When the rotor of a spin rinse dryer has stopped, nitrogen pushes this part out so that its roller enters a vee in a cam and holds the rotor upright. A spring brings it back.

- Datum: the mouth of the cylinder body. From there the bore is 12 mm to a depth of 19 mm, then 18 mm. A plug's face at 50 mm is the home stop.
- Gas at 2.2 to 2.4 bar enters by a 2 mm hole at 46 mm.
- The spring, 17 mm outside, sits on the step at 19 mm. It gives 23 N when 19 mm long and 29 N when 12 mm long.
- Roller: bearing 623, 3 x 10 x 4 mm, its axis parallel to the cam's.
- The cam's rim spins 4 mm from the mouth. In the vee, the roller's centre is 4 mm outside the mouth; the flanks lie 25° off the tangent.
- A slot 5.6 mm wide in the body's wall, from 4.2 to 17.8 mm, can keep the part from turning. It opens along the cam's axis.
- O-ring: 15 x 1.5 mm, with about 8.5 N of drag.
- 150 a year.

At home the roller must clear a spinning cam, so its position is taken from the plug. An 8 mm tail touches the plug and puts the roller's centre 3 mm inside the mouth, which leaves 2 mm to the rim. The tail also keeps the piston off the gas hole.

- **Force:** 0.22 MPa x 254 mm² = 56 N. Less 29 N of spring and 8.5 N of drag, 18 N press the roller into the vee.
- **Piston:** its underside is 38 mm from the mouth at home, where the spring's 23 N overcome the drag.
- **Fork:** a 4.4 mm slot gives the roller 0.2 mm on each side. The roller is narrower than the 11.94 mm stem, so it draws back into the bore.
- **3 mm bevel on the fork:** without it the cheeks reach 5.5 mm from the pin toward the vee's flank and touch before the 5 mm roller does.
- **M3 thread in the stem:** its screw's head runs in the body's slot and keeps the roller square to the cam. At home it lies 14.5 mm from the mouth, which gives the 5.5 mm head 0.55 mm to the slot's end at each end of its travel. At 15 mm the head would have only 0.05 mm at home, and ordinary tolerances could let the screw stop the part before the plug does.

It is turned from 304 bar, then the fork is milled.

CAD program (FreeCAD, mm):

```python
"""Positioner plunger."""

import math
import FreeCAD as App
import Part
from FreeCAD import Vector

G18, G14, G38, PIPE = 9.73, 13.16, 16.66, 26.7  # pipe threads G1/8, G1/4, G3/8; 3/4 in pipe and its thread
PITCH = {2: 0.4, 3: 0.5, 4: 0.7, 5: 0.8, 6: 1, 8: 1.25, 12: 1.5, 20: 1.5, G18: 0.907, G14: 1.337, G38: 1.337, PIPE: 1.814}  # of tapped holes
TAP_DRILL = {2: 1.6, 3: 2.5, 4: 3.3, 5: 4.2, 6: 5, 8: 6.8, 12: 10.5, 20: 18.5, G18: 8.8, G14: 11.8, G38: 15.5, PIPE: 25}
DRILL_POINT, PIN_FIT = 118, 0.02  # dowel pins are pressed into holes reamed so much under
Y = Vector(0, 1, 0)
Z = Vector(0, 0, 1)
STOP_STEM = 12
STOP_BORE = 18
STOP_PISTON = 38
STOP_PLUG = 50
PLUNGER_RING = (15, 1.5)
RING_GROOVE_W = 2
RING_STRETCH = 0.4
ROLLER_BEARING = (3, 5.2, 10, 4)  # 623
ROLLER_Z = 3
ROLLER_GAP = 4.4
STOP_GUIDE_Z = 14.5  # the guide screw's head stays 0.55 from both ends of the body's slot
FORK_END, FORK_TAPER = -0.5, 3  # the cheeks stay 1 inside the roller on the flanks of the vee


def drill(d, depth, mouth, way):
    return Part.makeCylinder(d / 2, depth, mouth, way)


def blind(d, depth, mouth, way):
    """A hole that ends in the drill's point."""
    hole = turn((0, 0), (d / 2, 0), (d / 2, depth), (0, depth + d / 2 / math.tan(math.radians(DRILL_POINT / 2))))
    hole.Placement = App.Placement(mouth, App.Rotation(Z, way))
    return hole


def tap(d, depth, mouth, way):
    """A blind thread, drilled two pitches deeper."""
    return blind(TAP_DRILL[d], depth + 2 * PITCH[d], mouth, way).fuse(drill(d, depth, mouth, way))


def turn(*points):
    """Revolves an outline of radii and heights about z."""
    corners = [Vector(r, 0, z) for r, z in points]
    face = Part.Face(Part.makePolygon(corners + corners[:1]))
    return face.revolve(Vector(0, 0, 0), Z, 360)


def steps(start, *lands):
    """The outline of a solid stepped round: each land is its diameter and the height where it ends."""
    points = [(0, start)]
    for d, end in lands:
        points += [(d / 2, points[-1][1]), (d / 2, end)]
    return points + [(0, points[-1][1])]


def groove(inner, outer, z0, z1):
    """A square groove about z, between two diameters."""
    return turn((inner / 2, z0), (outer / 2, z0), (outer / 2, z1), (inner / 2, z1))


def ring_groove(ring, z):
    """For an O-ring of that bore and a cord of 1.5, on a round about z."""
    return groove(ring[0] + RING_STRETCH, 2 * ring[0], z - RING_GROOVE_W / 2, z + RING_GROOVE_W / 2)


part = turn(*steps(FORK_END, (STOP_STEM - 0.06, STOP_PISTON), (STOP_BORE - 0.1, STOP_PISTON + 6), (8, STOP_PLUG)))
part = part.makeChamfer(FORK_TAPER, [e for e in part.Edges if abs(e.CenterOfMass.z - FORK_END) < 0.001])
part = part.cut(ring_groove(PLUNGER_RING, STOP_PISTON + 3))
fork = Part.makeBox(2 * STOP_STEM, ROLLER_GAP, ROLLER_Z + 6 - FORK_END, Vector(-STOP_STEM, -ROLLER_GAP / 2, FORK_END))
part = part.cut(fork)  # fork for the roller
part = part.cut(drill(ROLLER_BEARING[0] - PIN_FIT, STOP_STEM, Vector(0, STOP_STEM / 2, ROLLER_Z), -Y))
part = part.cut(tap(3, 7.5, Vector(0, -STOP_STEM / 2, STOP_GUIDE_Z), Y))

result = part.removeSplitter()
Part.show(result)
```
